- Drives a robot's carriage along a fixed, hardened rack: module 2, 20° pressure angle, 24 mm wide.
- Distances run along the shaft from the reducer's mounting face. The rack's teeth lie from 18 to 42 mm.
- Shaft: 20 mm, from a shoulder at 4 mm to its end at 40 mm. A 6 x 6 x 28 mm key stands 2.5 mm proud, and the end has an M6 thread for a 28 mm washer.
- The first 10 mm lie inside a 60 mm bore.
- Shaft speed 600 rpm for 1.5 m/s of travel; the shaft's distance from the rack can be set to suit.
- Peak force at the teeth: 1,404 N, reversing.
- 40 a year; workshop air, greased teeth.

At 600 rpm, 1.5 m/s means 150 mm a turn. With module 2 that is 24 teeth, which give 150.8 mm.

The teeth are 24 mm wide to use the whole rack. The peak force bends them with about 1,404 / (24 × 2 × 0.34) = 86 MPa. Wear against a hardened rack matters more, so the pinion is C45, hobbed and then hardened.

A 34 mm hub reaches from the teeth back to the shaft's shoulder, making the pinion 38 mm long. It ends 2 mm beyond the shaft, so the washer clamps the pinion and not the shaft's end.

The keyway is broached through. It leaves 4.2 mm of hub above it, and its corners are rounded to 0.5 mm. The peak torque of 34 N m loads the key's side with about 61 MPa.

CAD program (build123d, mm):

```python
"""Traverse pinion; z = 0 is its toothed end, 42 mm from the reducer's mounting face, and z runs toward the reducer."""

from functools import cache
from math import acos, cos, degrees, pi, radians, sin, tan
from typing import NamedTuple
from build123d import *

LEAD_IN = 0.5


class Reducer(NamedTuple):
    body: int
    body_length: int
    length: int
    pilot: int
    nose: int
    bolt_circle: int
    screw: int
    shaft: int
    shoulder: int
    shaft_length: int
    key: tuple


class Gear(NamedTuple):
    module: float
    teeth: int
    width: int

    @property
    def radius(self):
        return self.module * self.teeth / 2

    @property
    def pitch(self):
        return self.module * pi


REDUCER_80 = Reducer(80, 60, 94, 60, 3, 70, 6, 20, 4, 40, (6, 3.5, 28))
BACKLASH = 0.08
BEAM_HEIGHT = 65
LEDGE_Z = (10, 23)
TRAVERSE_GEAR = Gear(2, 24, 24)
PINION_HUB, HUB_FILLET, KEYWAY_CORNER = 34, 0.8, 0.5


def both(size):
    return -size / 2, size / 2


def middle(span):
    return (span[0] + span[1]) / 2


def extent(span):
    return span[1] - span[0]


def polar(radius, angle):
    return radius * cos(radians(angle)), radius * sin(radians(angle))


TRAVERSE_PINION_LENGTH = BEAM_HEIGHT - LEDGE_Z[1] - REDUCER_80.shoulder


def outline(plane, x, y, radius=0):
    """A rectangle between the given limits, with round corners."""
    with BuildSketch(plane) as sketch:
        with Locations((middle(x), middle(y))):
            RectangleRounded(extent(x), extent(y), radius) if radius else Rectangle(extent(x), extent(y))
    return sketch.sketch


def shape(plane, *corners):
    """A polygon of corners (x, y) or (x, y, radius)."""
    with BuildSketch(plane) as sketch:
        Polygon(*[c[:2] for c in corners], align=None)
        for x, y, radius in (c for c in corners if len(c) == 3):
            fillet(sketch.vertices().sort_by_distance((x, y, 0))[0], radius)
    return sketch.sketch


def turned(*corners):
    """Adds a body of revolution about z, from corners (diameter, z) or (diameter, z, radius)."""
    revolve(shape(Plane.XZ, *[(d / 2, *rest) for d, *rest in corners]), Axis.Z)


@cache
def hole_form(*corners):
    """The room that a stepped hole takes, from corners (diameter, depth)."""
    with BuildPart() as form:
        turned((0, -corners[0][1]), *[(d, -depth) for d, depth in corners], *([(0, -corners[-1][1])] if corners[-1][0] else []))
    return form.part


def holes(places, *corners):
    with Locations(*places):
        add(hole_form(*corners), mode=Mode.SUBTRACT)


def seat_bore(places, d, depth):
    """A fitting bore with its lead-in."""
    holes(places, (d + 2 * LEAD_IN, 0), (d, LEAD_IN), (d, depth))


def gear_outline(gear):
    """Involute teeth of 20 degrees, one of them on +x."""
    base, root, tip = gear.radius * cos(radians(20)), gear.radius - 1.25 * gear.module, gear.radius + gear.module
    involute = lambda r: tan(acos(base / r)) - acos(base / r)
    half = lambda r: degrees((gear.pitch / 2 - BACKLASH) / 2 / gear.radius + involute(gear.radius) - involute(max(r, base)))
    start, step = max(base, root), 360 / gear.teeth
    flank = (start, (2 * start + tip) / 3, tip)
    with BuildSketch() as sketch:
        with BuildLine():
            for angle in (k * step for k in range(gear.teeth)):
                for side in (-1, 1):
                    ThreePointArc(*[polar(r, angle + side * half(r)) for r in flank])
                    if start > root:
                        Line(polar(root, angle + side * half(root)), polar(start, angle + side * half(start)))
                ThreePointArc(polar(tip, angle - half(tip)), polar(tip, angle), polar(tip, angle + half(tip)))
                ThreePointArc(polar(root, angle + half(root)), polar(root, angle + step / 2), polar(root, angle + step - half(root)))
        make_face()
    return sketch.sketch


def keyway_depth(shaft, key):
    """From the axis to the floor of a hub's keyway (DIN 6885)."""
    return shaft / 2 + key[0] - key[1] + 0.3


gear = TRAVERSE_GEAR
length = TRAVERSE_PINION_LENGTH

with BuildPart() as wheel:
    extrude(gear_outline(gear), gear.width)
    turned((0, 0), (PINION_HUB + 4, 0), (PINION_HUB + 4, gear.width), (PINION_HUB, gear.width, HUB_FILLET), (PINION_HUB, length - LEAD_IN), (PINION_HUB - 2 * LEAD_IN, length), (0, length))
    seat_bore([Pos(0, 0, length)], REDUCER_80.shaft, length)
    extrude(outline(Plane.XY, (0, keyway_depth(REDUCER_80.shaft, REDUCER_80.key)), both(REDUCER_80.key[0]), KEYWAY_CORNER), length, mode=Mode.SUBTRACT)

result = wheel.part
```
